In a spring-applied motor brake, this is the moving plate between magnet and friction disc. Six springs on a 61 mm circle, 60 degrees apart from the horizontal, push it onto the disc with 356 N; the magnet, 72 mm across, pulls it back over 0.15 mm. The disc's lining runs from 42 to 53 mm in diameter, and half the brake's 5.1 Nm goes through this plate into three fixed sleeves, 7 mm thick, on the same circle at 30, 150 and 270 degrees. Cable ducts 12.6 mm wide are slid through at 210 and 330 degrees in assembly, reaching in to radius 27.4. From the disc's side, the end of a hub and its ring stand 1.7 mm past the friction face, within a radius of 13.4 mm. The shaft there is 18 mm, and a washer 21 mm across goes through on it in assembly. One per motor makes 20,000 a year.

It has to carry flux and be flat to a few hundredths, since the working gap is only 0.15 mm. Mild steel S235 does the first. Blanking from 5 mm strip and grinding both faces to 4.8 mm does the second, and nickel plating keeps rust out of the gap.

The plate is 71 mm across, to cover the magnet's poles. Three open forks, 7.15 mm wide, slide on the sleeves. Half the torque, 2.55 Nm at 30.5 mm radius, is 84 N, or 28 N a fork, so 0.15 mm of play can be kept without heavy wear.

Notches 14.6 mm wide and cut to radius 26.8 let the ducts pass with 1 mm at each side. The notches' corners have radii of only 1 mm, which gives the ducts' inner edges 0.6 mm. Radii of 2.5 mm would leave them about 0.1 mm, and a duct that stands slightly off would catch there. There are only two ducts, but I cut a third notch at 90 degrees, so that the magnet pulls evenly and the plate doesn't tilt.

On the disc's side a recess, 29.5 mm across and 2.5 mm deep, clears the hub's ring by 0.8 mm. It lies well inside the lining.

The model, in build123d:

```python
"""Armature."""

import math
from build123d import *

BRAKE_ANGLE = 90
DUCT_W = 12.6
BRAKE_D = 72
CUP_BORE = 22
BRAKE_CIRCLE = 61
BRAKE_SCREW_ANGLE = 30
CHANNEL_W, CHANNEL_FLOOR = DUCT_W + 1, 26.8
ARMATURE_T = 4.8
RECESS_D, RECESS_DEPTH = 29.5, 2.5  # in the armature, for the hub's end and its ring
SLEEVE_D = 7
SLEEVE_PLAY = 0.15
UP = (Align.CENTER, Align.CENTER, Align.MIN)


def outline(points, plane=Plane.XY):
    """A sketch through corners (x, y) or (x, y, radius)."""
    clockwise = sum(p[0] * q[1] - p[1] * q[0] for p, q in zip(points, points[1:] + points[:1])) < 0
    with BuildSketch(plane) as sketch:
        Polygon(*[p[:2] for p in (points[::-1] if clockwise else points)], align=None)
        for x, y, *radius in points:
            if radius:
                fillet(sketch.vertices().sort_by_distance((x, y, 0))[0], radius[0])
    return sketch.sketch


def channel(width, floor, radius):
    """A notch in the rim, on +x."""
    return outline([(floor, -width / 2, radius), (BRAKE_D, -width / 2), (BRAKE_D, width / 2), (floor, width / 2, radius)])


def armature_outline():
    with BuildSketch() as sketch:
        Circle(BRAKE_D / 2 - 0.5)
        with PolarLocations(0, 3, BRAKE_ANGLE):
            add(channel(CHANNEL_W + 1, CHANNEL_FLOOR, 1), mode=Mode.SUBTRACT)  # a radius of 2.5 would leave the ducts' inner edges only about 0.1
        with PolarLocations(BRAKE_CIRCLE / 2 + 4.8, 3, BRAKE_SCREW_ANGLE):  # fine-blanked forks slide on the sleeves and carry the torque
            SlotCenterToCenter(10, SLEEVE_D + SLEEVE_PLAY, mode=Mode.SUBTRACT)
        fillet([v for v in sketch.vertices() if math.hypot(v.X, v.Y) > BRAKE_D / 2 - 0.6 and abs(v.Y) > 1], 2)
        Circle(CUP_BORE / 2, mode=Mode.SUBTRACT)
    return sketch.sketch


with BuildPart() as part:
    extrude(armature_outline(), amount=ARMATURE_T)
    Cylinder(RECESS_D / 2, RECESS_DEPTH, align=UP, mode=Mode.SUBTRACT)

result = part.part
```
